The control head of a scrubber's handle is a metal housing, open at the front, with mains switches inside. This part closes it. The origin is the middle of the crossbar: x sideways, y up, z forward.

- Housing rim at z 21. Its outline has rounded corners at (±39, -121), (±61, -44), (±61, 17) and a low peak at (0, 25).
- Crossbar: 22 mm tube along x. Handle tube: 32 mm, along y below.
- M4 screws from the front: at (±49, 0) through the crossbar into the housing, and at (0, -102) into the handle tube.
- Rocker switch: snap-in cut-out 11 x 30 mm, upright, centred at (-39, -52). It needs 24 mm behind its face; the space is free back to z 0.
- The housing's sides have lever slots from y -37 to -20, open at the rim. Fingers must not get in. The levers' front faces are at z 2.8.
- Wet hands, knocks, risk of fire inside.
- 1,500 a year.

Mains parts sit right behind this cover, so it is an insulating, flame-retardant plastic: PC-ABS V0, which also takes knocks. It is injection moulded in its final colour, with an even 2.5 mm wall.

The front face lies at z 27. That gives the rocker its 24 mm and keeps the cover a shallow tray, 6 mm deep, with its edges rounded.

Tightening screws across a hollow head would bow a thin cover. Each screw therefore runs through a boss that ends in a saddle on its tube, 22 mm at the top and 32 mm at the bottom. The clamping force goes straight into steel. The screws seat 2 mm below the face.

Two blades, 2 mm thick and 19 mm high, reach back just inboard of the lever slots to z 3.75. They stop about 1 mm in front of the levers, and so close the open part of each slot to fingers without touching anything that moves.

CAD program (FreeCAD, mm):

```python
"""Head cover."""

import FreeCAD as App
import Part
from FreeCAD import Vector
from math import cos, radians, sin, tan

DRAFT = 2
TUBE_D = 32
BAR_D = 22
HEAD_HALF, HEAD_CHIN, HEAD_BOTTOM, HEAD_WAIST, HEAD_CORNER, HEAD_PEAK = 61, 39, -121, -44, 17, 27.5
RIM_Z = 21
FACE_Z = 27
HEAD_WALL = 4
COVER_WALL = 2.5
BAR_SCREWS, CHIN_Y = [(-49, 0), (49, 0)], -102
COVER_SCREWS = [*((x, y, BAR_D / 2) for x, y in BAR_SCREWS), (0, CHIN_Y, TUBE_D / 2)]  # place, and the radius of the tube under each
ROCKER_AT, ROCKER_W, ROCKER_H = (-39, -52), 11, 30  # panel cut-out 11 x 30
LEVER_X = 31
LEVER_Y = -31
LEVER_Z = -3
LEVER_T = 11.5
LEVER_H = 12
SQUEEZE = 9.5
SLOT_BOTTOM = LEVER_Y - LEVER_H / 2
SLOT_TOP = LEVER_Y + LEVER_H / 2 / cos(radians(SQUEEZE)) + (HEAD_HALF - 0.8 - LEVER_X) * tan(radians(SQUEEZE))
DOWN = Vector(0, 0, -1)


def outline(corners, z):
    """A wire at height z through corners (x, y, radius)."""
    points = [Vector(x, y, z) for x, y, _ in corners]
    arcs = []
    for i, (point, (_, _, radius)) in enumerate(zip(points, corners)):
        back = (points[i - 1] - point).normalize()
        ahead = (points[(i + 1) % len(points)] - point).normalize()
        half = back.getAngle(ahead) / 2
        reach = radius / tan(half)
        middle = point + (back + ahead).normalize() * (radius / sin(half) - radius)
        arcs.append(Part.Arc(point + back * reach, middle, point + ahead * reach))
    edges = []
    for i, arc in enumerate(arcs):
        edges.append(Part.LineSegment(arcs[i - 1].EndPoint, arc.StartPoint).toShape())
        edges.append(arc.toShape())
    return Part.Wire(edges)


def shield(inset, z, corner):
    """The head's outline at depth z, drawn in from the rim."""
    half = [
        (HEAD_CHIN - 0.73 * inset, HEAD_BOTTOM + inset, corner),
        (HEAD_HALF - inset, HEAD_WAIST + 0.15 * inset, 60),
        (HEAD_HALF - inset, HEAD_CORNER - 0.84 * inset, corner),
    ]
    return outline([*half, (0, HEAD_PEAK - inset, 200), *[(-x, y, r) for x, y, r in half[::-1]]], z)


def head_body(wall, end, edge):
    """Drafted from the rim, and rounded over toward the flat at the end."""
    corner = 7 - wall
    start = end - edge
    drawn = wall + (start - RIM_Z) * tan(radians(DRAFT))
    crown = [
        shield(drawn + edge * (1 - cos(a) + 0.03 * a), start + edge * sin(a) / sin(1.4), corner)
        for a in (0, 0.35, 0.7, 1.05, 1.4)
    ]
    side = Part.makeLoft([shield(wall, RIM_Z, corner), crown[0]], True, True)
    return side.fuse(Part.makeLoft(crown, True, False, False, 8))


SCREW_SEAT_Z = FACE_Z - 2

inner = FACE_Z - COVER_WALL
cover = head_body(0, FACE_Z, 3.5).cut(head_body(COVER_WALL, inner, 1.2))

for x, y, r in COVER_SCREWS:
    top = Vector(x, y, inner)
    along = Vector(1, 0, 0) if x else Vector(0, 1, 0)
    tube = Part.makeCylinder(r, 12, Vector(x, y, 0) - along * 6, along)
    cover = cover.fuse(Part.makeCone(4.5, 4.3, inner - r + 1.5, top, DOWN))
    cover = cover.fuse(Part.makeCone(6.1, 6, 2, top, DOWN))
    cover = cover.cut(tube)  # the boss is a saddle on its tube

# two blades keep fingers out of the lever slots
depth = inner - (LEVER_Z + LEVER_T / 2 + 1)
taper = depth * tan(radians(0.7))
for s in (1, -1):
    blade = Part.makeWedge(-1, 0, -9.5, -9.5 + taper, -1 + taper, 1, depth, 9.5, 9.5 - taper, 1 - taper)
    blade.Placement = App.Placement(
        Vector(s * (HEAD_HALF - HEAD_WALL - 2.5), (SLOT_TOP + SLOT_BOTTOM) / 2, inner),
        App.Rotation(Vector(1, 0, 0), -90),
    )
    cover = cover.fuse(blade)

for x, y, r in COVER_SCREWS:
    cover = cover.cut(Part.makeCylinder(4.2, FACE_Z - SCREW_SEAT_Z, Vector(x, y, SCREW_SEAT_Z)))
    cover = cover.cut(Part.makeCone(2.45, 2.15, 18, Vector(x, y, FACE_Z), DOWN))

rocker = Part.makeBox(
    ROCKER_W,
    ROCKER_H,
    2 * COVER_WALL,
    Vector(ROCKER_AT[0] - ROCKER_W / 2, ROCKER_AT[1] - ROCKER_H / 2, inner),
)
result = cover.cut(rocker).removeSplitter()
Part.show(result)
```
